- Locks an indexing crank into a hole plate. The operator pulls it out by a knob, and a spring returns it.
- Datum: the crank's outer face, positive outward.
- Plate: 3 mm holes, face at -32 mm. Sector blades, 3 mm high over the hole circles, lie against the pin when it is down, and the lifted pin must pass over them.
- Guide: a 9 mm bore from -23 to +30 mm, closed at +30 mm but for a 5.2 mm hole.
- Spring: 8.6 mm outside, 7 mm inside, fitted between -6 and +30 mm.
- Knob: 5 mm bore, from +36 to +56 mm, held by a 2 mm cross pin at mid-length.
- Lift: 11 mm, ending in a firm stop.
- Side load at the tip up to 125 N, when the plate drives the crank.
- Needed: 400 a year, in oil and chips.

The tip sets the accuracy, so it is ground to 2.96 mm for a 3 mm hole and enters 4 mm. Lifted 11 mm, it stands 7 mm above the plate and 4 mm over the blades.

A tip this thin must be short. It widens from 3.5 mm above the plate, just over the blades, into an 8.96 mm piston that runs in the guide. With 125 N at the middle of the engaged length, the arm is 5.5 mm and the stress at the tip's root about 270 MPa. That suits case-hardened 16MnCr5: a hard skin against wear in the holes and a tough core against snapping.

The piston's top, at -6 mm, is the spring's seat. From there a 6.5 mm shank runs inside the spring up to +19 mm, where its shoulder meets the closed end after 11 mm of lift. A 4.98 mm stem carries on through the hole to the knob.

It is turned and cross-drilled soft, then hardened and ground on tip and piston.

The part in OpenSCAD (millimetres):

```openscad
// Index pin.

$fn = 96;

RUN = 0.04;
SLIP = 0.02;
PLATE_FACE = 92;
PLATE_HOLE = 3;
CRANK_BACK = 114;
CRANK_T = 10;
BARREL_L = 36;
KNOB_L = 20;
PIN_BORE = 9;
PIN_STEM = 5;
PIN_FLOOR = 30;
PIN_IN = 4;
PIN_LIFT = 11;
SPRING_L = 36;
CRANK_FACE = CRANK_BACK + CRANK_T;

CHAMFER = 0.5;
eps = 0.1;

plate = PLATE_FACE - CRANK_FACE;
seat = PIN_FLOOR - SPRING_L;
end = BARREL_L + KNOB_L;
tip = PLATE_HOLE - RUN;
piston = PIN_BORE - RUN;
stem = PIN_STEM - SLIP;

// A half section of [radius, z] corners, revolved about z.
module turned(corners) {
    rotate_extrude()
        polygon(corners);
}

difference() {
    turned([
        [0, plate - PIN_IN],
        [tip / 2 - CHAMFER, plate - PIN_IN],
        [tip / 2, plate - PIN_IN + CHAMFER],
        [tip / 2, plate + 3.5],
        [piston / 2, plate + 9],
        [piston / 2, seat],
        [6.5 / 2, seat],
        [6.5 / 2, PIN_FLOOR - PIN_LIFT],
        [stem / 2, PIN_FLOOR - PIN_LIFT],
        [stem / 2, end - CHAMFER],
        [stem / 2 - CHAMFER, end],
        [0, end]
    ]);

    translate([0, 0, end - KNOB_L / 2])
        rotate([0, 90, 0])
            cylinder(r = 1, h = stem + 2 * eps, center = true);
}
```
